Six leads run from servo drives, through a steel wall, to the motors of a driverless vehicle. This piece closes the wall's opening round them against dust from the wheels.

Requirements, measured from the centre of the opening:
- The opening is 250 × 70 mm with 10 mm corner radii, in a flat wall.
- Lower row, 14.5 mm down: leads of 12, 9 and 14 mm at −95, −35 and +25 mm.
- Upper row, 15.5 mm up: three 7 mm leads at the same places.
- The leads come with plugs fitted, which are larger than the leads and must pass during assembly.
- The leads are held elsewhere and put no load on this piece.
- 120 are needed a year.

Plugs larger than their leads rule out plain holes in a stiff plate. I use 3 mm NBR sheet, which folds aside and springs back.

Each row has one slit, 240 mm long and 1 mm wide, that joins its three holes. A plug is pushed through the slit, and the lead then settles into a hole of its own diameter. The slits leave a 1 mm gap between the leads, which is acceptable against dust but would not keep out water.

The sheet measures 270 × 90 mm, so it laps the wall by 10 mm all round. That gives a flat land for glue, without screws.

The outline is contour-cut, with no dedicated tool for 120 pieces. Each opening's cut starts inside its slit, so the start mark stays off the edges that grip the leads.

The part in build123d (millimetres):

```python
"""Motor seal."""

from build123d import *

T_WALL = 4.76
T_BED = 12.7
BAND_Z0 = 208
BED_Z = BAND_Z0 + T_BED
LAP = 10  # of the seal over the wall, round the opening
LEAD_WINDOW = (250, 70)  # width, height
LEAD_WINDOW_AT = (425, 283)  # Y, Z
T_SEAL = 3
SPACER_H = 8
SERVO_ROWS = (-450, -390, -330)
SERVO_PORTS = {"motor": 35, "encoder": 65, "bus": 88}
TRAY_Z = BED_Z + SPACER_H + T_WALL
LEAD_D = {"drive": 14, "steer": 9, "lift": 12, "encoder": 7, "main": 10}  # screened 4G4 + pair, 4G1.5, 4G2.5 + pair, four pairs; 25 mm2
SLIT = 1  # in the rubber pieces that leads are laid into


def holes(d, spots):
    """Round holes in the open sketch."""
    with Locations(*spots):
        Circle(d / 2, mode=Mode.SUBTRACT)


def windows(w, h, spots=((0, 0),), r=0):
    """Rectangular openings in the open sketch."""
    with Locations(*spots):
        RectangleRounded(w, h, r, mode=Mode.SUBTRACT) if r else Rectangle(w, h, mode=Mode.SUBTRACT)


def lead_seal(window, rows):
    """Rubber sheet over a bulkhead's window; each row of leads (place, diameter) has a slit, through which their plugs are pushed."""
    with BuildPart() as piece:
        with BuildSketch():
            RectangleRounded(window[0] + 2 * LAP, window[1] + 2 * LAP, LAP)
            for height, leads in rows.items():
                windows(window[0] - LAP, SLIT, [(0, height)])
                for place, d in leads:
                    holes(d, [(place, height)])
        extrude(amount=T_SEAL)
    return piece.part


SEAL_ROWS = [TRAY_Z + SERVO_PORTS[port] - LEAD_WINDOW_AT[1] for port in ("motor", "encoder")]

places = [-y - LEAD_WINDOW_AT[0] for y in SERVO_ROWS]

result = lead_seal(LEAD_WINDOW, {SEAL_ROWS[0]: [(x, LEAD_D[motor]) for x, motor in zip(places, ("drive", "steer", "lift"))],
                               SEAL_ROWS[1]: [(x, LEAD_D["encoder"]) for x in places]})
```
